- Carries the field and the winding of a 1,490 W, four-pole, three-phase, 60 Hz pump motor.
- Datum: the shaft's axis; angles from the horizontal over the top.
- Frame: steel tube with a 162 mm bore, 210 mm long. End turns need 28 mm beyond each end of the core.
- Rotor: 97.3 mm across and 102 mm long, needing an air gap of 0.3 to 0.5 mm.
- Winding: 288 turns a phase of 1.0 mm wire, drawn in through the bore. Slot insulation is 0.25 mm thick.
- The field in the air gap peaks at 0.72 T.
- Four M5 bolts run the length of the frame at 78 mm radius, at 65, 115, 245 and 295°.
- Four rivet points stand 0.5 mm into the frame's bore, at 123, 135, 173 and 185°.
- A 4 mm pin through the frame, at 0° and the core's mid-length, locks the core.
- Torque: 24 N m peak.
- 2,000 motors a year.

An alternating field would drive eddy currents in solid steel, so the core is a stack of 0.5 mm laminations, 102 mm long like the rotor. That is 204 a motor and about 400,000 a year, which pays for a stamping die.

- **Slots:** 36, three for each phase and pole. Each holds 288 × 2 × 3/36 = 48 wires. They widen outward, which keeps the teeth parallel at about 3.7 mm.
- **Teeth:** at the bore the slots are 8.55 mm apart, so a tooth carries 0.72 × 8.55/3.7 = 1.7 T.
- **Mouths:** 2.6 mm, enough to draw 1.0 mm wire through.
- **Bore:** 98 mm, for a gap of 0.35 mm.
- **Back:** 16 mm deep behind the slots. Open notches 6 mm wide let the bolts pass, each behind a tooth, and leave 10 mm. Small notches clear the rivets.
- **Outside:** 162.08 mm, a press fit in the frame. The pin's hole is drilled with the core in place, so it lines up.

CAD program (CadQuery, mm):

```python
"""Stator core."""

import math
import cadquery as cq

POINT = 118
PRESS = 0.04  # interference of the press fit in the frame, on the radius
MOTOR_R = 84
FRAME_T = 3
FRAME_BORE_R = MOTOR_R - FRAME_T
TIE_R = 78
TIE_ANGLES = [65, 115, 245, 295]
TIE_NOTCH = 6
RATING_ANGLE = 154
RIVET_ARCS = (-31, -19, 19, 31)
STATOR_PIN = (4, 8, 4.15, 7, 2.4)
RIVET_NOTCH = 3
STATOR_PIN_ANGLE, STATOR_PIN_DRILLED = 0, 10  # angle, and depth from the frame's outside; drilled through the frame into the core
CORE_L = 102
STATOR_BORE = 98
SLOTS = 36
SLOT_MOUTH = 2.6
SLOT_TOP = (50, 2.5)
SLOT_BOTTOM = (65, 3.8)


def polar(r, angle):
    return r * math.cos(math.radians(angle)), r * math.sin(math.radians(angle))


def tan(angle):
    return math.tan(math.radians(angle))


def drilled(d, deep, plane):
    """The room of a blind hole, down from y = 0 of the plane, with the drill's point."""
    return (
        cq.Workplane(plane)
        .polyline([(0, 0), (d / 2, 0), (d / 2, -deep), (0, -deep - d / 2 / tan(POINT / 2))])
        .close()
        .revolve(360, (0, 0, 0), (0, 1, 0))
    )


RIVET_ANGLES = [RATING_ANGLE + arc for arc in RIVET_ARCS]


def slot_room():
    """The room of a stator slot on the x axis, as long as the core."""
    (top, narrow), (bottom, wide) = SLOT_TOP, SLOT_BOTTOM
    return (
        cq.Workplane("XY")
        .polyline([(top, -narrow), (bottom, -wide), (bottom, wide), (top, narrow)])
        .close()
        .extrude(CORE_L)
        .edges("|Z and <X")
        .fillet(0.8)
        .edges("|Z and >X")
        .fillet(2.5)
    )


def stator_stack(stock):
    slot = slot_room().val()
    slots = (
        cq.Workplane("YZ")
        .polarArray(0, 0, 360, SLOTS)
        .eachpoint(lambda loc: slot.moved(loc), True)
    )
    ties = [cq.Location(cq.Vector(*polar(FRAME_BORE_R, angle), 0), cq.Vector(0, 0, 1), angle) for angle in TIE_ANGLES]
    return (
        cq.Workplane("YZ")
        .circle(FRAME_BORE_R + PRESS + stock)
        .circle(STATOR_BORE / 2)
        .extrude(CORE_L)
        .cut(slots)
        .polarArray(STATOR_BORE / 2, 0, 360, SLOTS)
        .rect(4, SLOT_MOUTH)
        .cutBlind(CORE_L)
        .pushPoints(ties)
        .slot2D(2 * (FRAME_BORE_R - TIE_R) + TIE_NOTCH, TIE_NOTCH)
        .cutBlind(CORE_L)
        .pushPoints([polar(FRAME_BORE_R, angle) for angle in RIVET_ANGLES])
        .circle(RIVET_NOTCH / 2)
        .cutBlind(CORE_L)
    )


pin_hole = drilled(
    STATOR_PIN[0], STATOR_PIN_DRILLED, cq.Plane.named("XY", origin=(CORE_L / 2, MOTOR_R, 0))
).rotate((0, 0, 0), (1, 0, 0), STATOR_PIN_ANGLE)

result = stator_stack(0).cut(pin_hole)
```
